A display figure's face is the front of a wall box: window above, connector socket below, two lamps shining behind the window. The face comes off for service. One is needed.

Datum: bottom middle of the front face; z up.
- Rear half: 124 × 212 mm, its seam 58 mm behind the front. Spigots of 6.8 mm, 2 mm high, stand at x −56.5, z 32 and 180. Four 4.2 mm screws sit at x ±56.5, same heights. The halves may differ by 0.6 mm. The rear half's 3 mm floor runs forward to 3.3 mm behind the front, 107.4 mm wide.
- Clear window: 104 × 76 mm, centred at z 148. Its 4 mm hinge pin lies 8 mm above its top edge, 6 mm off the face, in a 44 mm wide knuckle. A 16 mm wide catch hooks in below, at x 32, with its arm 3 mm under the window's edge.
- Lamps: 10 mm, at x ±35, z 166, on a board 7 mm behind the wall with 2.9 mm screws 40 mm apart.
- Socket: 57.3 mm bore, 37 mm deep, axis at z 51, for a 47 mm contact insert with a 28 mm tail and 2.9 mm screws 38 mm apart. A sprung lid with a 20 mm wide knuckle turns on a 4 mm pin, 44 mm above the axis and 14.5 mm behind the socket's mouth. It opens by 80°.

One piece has to carry a window frame, a deep socket, lid lugs and lamp seats, with undercuts in several directions. For a single face that means printing in PA12, with 3 mm walls, then paint. At the socket's keyway 1.6 mm of the barrel is left, which still prints.

The four screws could not both clamp and locate, as the halves may differ by 0.6 mm. So one spigot sits in a round seat with 0.3 mm of play a side, and the other in a slot that gives 0.6 mm more each way toward the first. The screw holes are 5 mm and only clamp.

The sides taper by 3 mm each toward the front. The lower edge is cut away 108 mm wide, so the rear half's floor can slide under.

The socket is a 66 mm barrel that stands 21 mm proud, so only 19 mm of its 40 mm depth lies behind the face. Between the lid's lugs, a ledge holds the leg of its spring.

A raised land, 1.5 mm high, runs just inside the window's rim. The lamps pass 10.6 mm holes, and two 7 mm bosses hold the board.

CAD program (build123d, mm):

```python
"""Head cover. The front looks to -y; the origin lies 60 mm behind the brief's datum, at the same height."""

from math import atan2, cos, degrees, radians, sin
from build123d import *

wall = 3
play = 0.3
seam_break = 0.8
small_pilot = 2.3
m3_clear = 3.4
small_boss_d = 7
locator_h = 2
locator_float = 0.6
bore_16 = 57.3
contact_depth = 37
key_w, key_h = 5, 2.6
socket_wall = 4.4
pin_d, pin_out, pin_drop = 4, 11, 14.5  # the pin lies outside the barrel and behind the mouth
knuckle_w, knuckle_r, lug_t, lug_r = 20, 6, 6, 7
lug_gap = knuckle_w + 2 * play
swing_hole_d = 4.5  # runs on a hinge pin
lid_stop = {"box": 80, "plug": 95}
coil_wire = 1
coil_r = 3.5
coil_room_r, coil_room_w = 4.6, 12.6
arm_socket_d = 66
roundel_h = 1.5
box_w, box_d, box_h, box_seam, box_taper = 124, 120, 212, -2, 3
box_screws = [(x, z) for x in (-56.5, 56.5) for z in (32, 180)]
box_locators, box_locator_d = box_screws[:2], 6.8  # at the two screws of one side
box_seat, box_screw_clear = 8, 5  # the holes take up the 0.6 mm by which two prints of this size differ
apron_w = 108  # the base's floor runs on under the cover
box_socket_z, box_socket_l = 51, 21
box_window, box_window_z, box_panel_seam_z = (104, 76), 148, 105
insert_tail_d = 28
insert_screws = 38
window_h = 15
window_r = 9
window_gap = 0.1
hinge_l, hinge_r, hinge_gap = 44, 5, 8
hinge_rise = {"Box": 6, "Chest": (window_h + window_gap + roundel_h) / 2}  # "Box" is this face's window
catch_t = 1.4
catch_w = 16
catch_gap = 1.6
catch_barb = 0.9
catch_x = {"Box": 32, "Chest": 0}
eye_x, eye_z, eye_d = 35, 166, 10
board_holes = 40
board_gap = 7
leg_spigot_l = 12
MIN = (Align.CENTER, Align.CENTER, Align.MIN)
MAX = (Align.CENTER, Align.CENTER, Align.MAX)
CUT = Mode.SUBTRACT
FRONT = Rot(90, 0, 0)  # z to the front, y up


def polar(r, angle):
    """A point at r, turned by angle from +y."""
    return (-r * sin(radians(angle)), r * cos(radians(angle)))


def outline(plane, points):
    with BuildSketch(plane) as sketch:
        Polygon(*points, align=None)
    return sketch.sketch


def upright(y):
    """The plane across the figure at y, looking to the front."""
    return Plane.XZ.offset(-y)


arm_pin_r = arm_socket_d / 2 + pin_out
box_panel = Pos(0, -box_d / 2, 0) * FRONT
box_mouth = box_panel * Pos(0, box_socket_z, box_socket_l)


def lugs(barrel_d, pin_r=arm_pin_r, drop=pin_drop, foot=40, radius=lug_r, hole=pin_d):
    """Two hinge lugs on a barrel, in the frame of its mouth; they run out at depth foot."""
    root = barrel_d / 2 - socket_wall - 3
    with BuildPart() as part:
        with BuildSketch(Plane.YZ.offset(lug_gap / 2), Plane.YZ.offset(-lug_gap / 2 - lug_t)):
            with Locations((pin_r, -drop)):
                Circle(radius)
            Polygon((root, -drop + radius), (root, -foot), (barrel_d / 2, -foot), (pin_r, -drop), align=None)
            make_hull()
            with Locations((pin_r, -drop)):
                Circle(hole / 2, mode=CUT)
        extrude(amount=lug_t)
    return part.part


def sprung_lugs(kind, foot, barrel_d=arm_socket_d, pin_r=arm_pin_r, drop=pin_drop):
    """A ledge from lug to lug holds the spring's leg, and a tooth in the lid's knuckle stops it when open"""
    root, ledge, stop = barrel_d / 2 - pin_r - 2.5, coil_r + coil_wire / 2, -90 - lid_stop[kind]
    with BuildPart() as part:
        add(lugs(barrel_d, pin_r, drop, foot))
        with BuildSketch(Plane.YZ), Locations((pin_r, -drop)):
            Polygon((root, ledge), (-8, ledge), (-8, ledge + 2.4), (root, ledge + 2.4), align=None)
        extrude(amount=lug_gap / 2 + 1, both=True)
        with BuildSketch(Plane.YZ), Locations((pin_r, -drop)):
            Polygon((root, -coil_room_r), (root, -13), polar(knuckle_r + 1, stop), polar(coil_room_r + 0.1, stop), align=None)
        extrude(amount=coil_room_w / 2 - play, both=True)
    return part.part


def socket_bore(bore, depth, keys=(180,), key_l=leg_spigot_l + 1):
    """The room in a socket's mouth: bore, lead-in and keyways."""
    r = bore / 2
    with BuildPart() as part:
        revolve(outline(Plane.XZ, [(0, -depth), (r, -depth), (r, -1), (r + 1, 0), (r + 1, 1), (0, 1)]), Axis.Z)
        with Locations(*[Rot(0, 0, angle) * Pos(0, r) for angle in keys]):
            Box(key_w + 2 * play, 2 * key_h, min(depth, key_l), align=MAX)
    return part.part


def locator_seats(spots, d):
    """A cover's seats for its two spigots: a round one, and a slot that points at it"""
    fixed, floating = spots
    with BuildPart() as part:
        with BuildSketch():
            with Locations(fixed):
                Circle(d / 2 + play)
            with Locations(floating):
                SlotCenterToCenter(2 * locator_float, d + 2 * play, rotation=degrees(atan2(floating[1] - fixed[1], floating[0] - fixed[0])))
        extrude(amount=locator_h + play)
    return part.part


def window_frame(size, hinges, rise):
    """Sealing land and hinge lugs for a window, about its middle."""
    w, h = size
    with BuildPart() as part:
        with BuildSketch():
            RectangleRounded(w - 7, h - 7, window_r - 3.5)
            RectangleRounded(w - 11, h - 11, window_r - 5.5, mode=CUT)
        extrude(amount=1.5)
        with BuildSketch(*[Plane.YZ.offset(x + s * (hinge_l / 2 + play + 2.5)) for x in hinges for s in (-1, 1)]):
            with Locations((h / 2 + hinge_gap, rise)):
                Circle(hinge_r)
                Rectangle(2 * hinge_r, rise, align=(Align.CENTER, Align.MAX))
                Circle(swing_hole_d / 2, mode=CUT)
        extrude(amount=2.5, both=True)
    return part.part


def catch_place(kind, size):
    """The foot of a window's lower wall where its catch sits, from the window's middle."""
    return Pos(catch_x[kind], -size[1] / 2, 0)


def catch_slot():
    """The catch's barb hooks behind its upper edge"""
    with BuildPart() as part:
        with Locations((0, 0.1 - catch_t - catch_gap, 0)):
            Box(catch_w + 4 * play, catch_t + catch_barb + 1.6, 2 * wall + 6, align=(Align.CENTER, Align.MAX, Align.CENTER))
    return part.part


def box_cover():
    front = -box_d / 2
    bore_floor = contact_depth + wall

    def tapered(inset):
        with BuildPart() as form:
            for y, w in ((box_seam, box_w), (front + inset, box_w - 2 * box_taper)):
                with BuildSketch(upright(y)), Locations((0, box_h / 2)):
                    RectangleRounded(w - 2 * inset, box_h - 2 * inset, 4 - inset)
            loft()
            if inset:
                with BuildSketch(upright(box_seam)), Locations(*box_screws):
                    SlotOverall(17, 14)
                extrude(amount=box_d, mode=CUT)
            else:
                fillet(form.edges().group_by(Axis.Y)[0], 2)
                chamfer(form.edges().group_by(Axis.Y)[-1], seam_break)
        return form.part

    with BuildPart() as part:
        add(tapered(0))
        add(tapered(wall), mode=CUT)
        with Locations((0, front + wall, 0)):
            Box(apron_w, box_d, 2 * wall + 2 * play, align=(Align.CENTER, Align.MIN, Align.CENTER), mode=CUT)
        with Locations(upright(box_seam)):
            add(locator_seats(box_locators, box_locator_d), mode=CUT)
            with Locations(*box_screws):
                Hole(box_screw_clear / 2, box_seat)
        with BuildSketch(upright(box_seam - box_seat)), Locations(*[(x + (4 if x > 0 else -4), z) for x, z in box_screws]):
            SlotCenterToCenter(8, 9)  # screw channels, open to the side
        extrude(amount=box_d, mode=CUT)
        with Locations(box_panel * Pos(0, box_window_z)):
            add(window_frame(box_window, [0], hinge_rise["Box"]))
            with Locations(catch_place("Box", box_window)):
                add(catch_slot(), mode=CUT)
        with Locations(box_panel * Pos(0, box_panel_seam_z)):
            Box(box_w, 1, 1.2, mode=CUT)  # seam between the window's panel and the socket's
        with Locations(box_mouth):
            Cylinder(arm_socket_d / 2, bore_floor, align=MAX)
            add(sprung_lugs("box", box_socket_l + 1))
            add(socket_bore(bore_16, contact_depth, key_l=contact_depth), mode=CUT)
            Hole(insert_tail_d / 2 + play, bore_floor + 1)
            with Locations(*[(s * insert_screws / 2, 0) for s in (-1, 1)]):
                Hole(m3_clear / 2, bore_floor + 1)
    return part.part


with BuildPart() as part:
    add(box_cover())
    with Locations(box_panel * Pos(0, eye_z)):
        with Locations(*[(s * eye_x, 0) for s in (-1, 1)]):
            Hole(eye_d / 2 + play, wall + 1)
        with Locations(*[(s * board_holes / 2, 0, -wall - board_gap) for s in (-1, 1)]):
            Cylinder(small_boss_d / 2, board_gap + 1, align=MIN)
            Cylinder(small_pilot / 2, board_gap + 1.5, align=MIN, mode=CUT)

result = part.part
```
